Near its front end, a dredging boom needs a cross frame under and beside the suction line. The line has to draw out forward through it for service, so use the draw-out axis as datum.

The boom's sides have their inner faces 595 mm to left and right, and their lower edges 620 mm below. The largest things that pass are a round flange of 880 mm and a pair of cylinders that measure 892 mm across. The cylinders are 76 mm thick and lie left and right of the line. For its first 870 mm forward the line runs 60 mm above the draw-out axis, and that takes the cylinders' front ends through the frame, but not the flange. Another frame occupies the space from 190 mm above the axis upward, 10 mm further forward. A floor plate meets your front face between 500 and 560 mm below the axis, and a brace meets the rear face between 530 and 590 mm below.

A sweep against rock pushes the top of this frame sideways with 75 kN. One a year. Expect gravel and sea water.

The line passes where a cross frame would like to be solid, so this becomes a U. I cut it from 60 mm S355 plate, 1,190 mm wide, from 600 mm below the axis to 190 mm above, where the next frame takes over.

The opening is an arc of 912 mm diameter about the draw-out axis. That gives 10 mm a side round the cylinders and 16 mm round the flange, enough for a pull that is guided by hand. The tightest stretch is the first, while the line is still 60 mm high: there the cylinders clear the arc by 5.6 mm. The arms are narrowest level with the axis, at 139 mm. Half the side push, 37.5 kN, acts 190 mm above that: 7.1 kN m on a section modulus of 193 cm³ is 37 MPa. Further down the lever at first grows faster than the arm, and the stress peaks about 110 mm below the axis: 11.25 kN m on an arm of 152 mm, or 232 cm³, is 48 MPa, which S355 carries easily.

Under the line 144 mm of plate remains. It is deep enough to take the floor and the brace on its two faces, and it ends 20 mm above the sides' lower edges, which leaves room for the weld.

The model, in CadQuery:

```python
"""Nose frame. The origin is the middle of its top edge on the rear face, 190 mm above the draw-out axis; y runs up and z forward."""

import math
import cadquery as cq

EDGE_BREAK = 0.5  # ground onto the cut edges that stand free, before blasting
LUG_T = 60
BOOM_V = 595
NOSE_WAY = (0, -190, 912)  # the hose swings in it, and the line's flanges and cylinders pass it

x, y, d = NOSE_WAY
mouth = math.sqrt((d / 2) ** 2 - y**2)  # half the width of the way where it opens through the top edge

result = (
    cq.Workplane("XY")
    .moveTo(x - mouth, 0)
    .lineTo(-BOOM_V, 0)
    .lineTo(-BOOM_V, -790)
    .lineTo(BOOM_V, -790)
    .lineTo(BOOM_V, 0)
    .lineTo(x + mouth, 0)
    .threePointArc((x, y - d / 2), (x - mouth, 0))
    .close()
    .extrude(LUG_T)
    .faces("|Z")
    .edges()
    .chamfer(EDGE_BREAK)
)
```
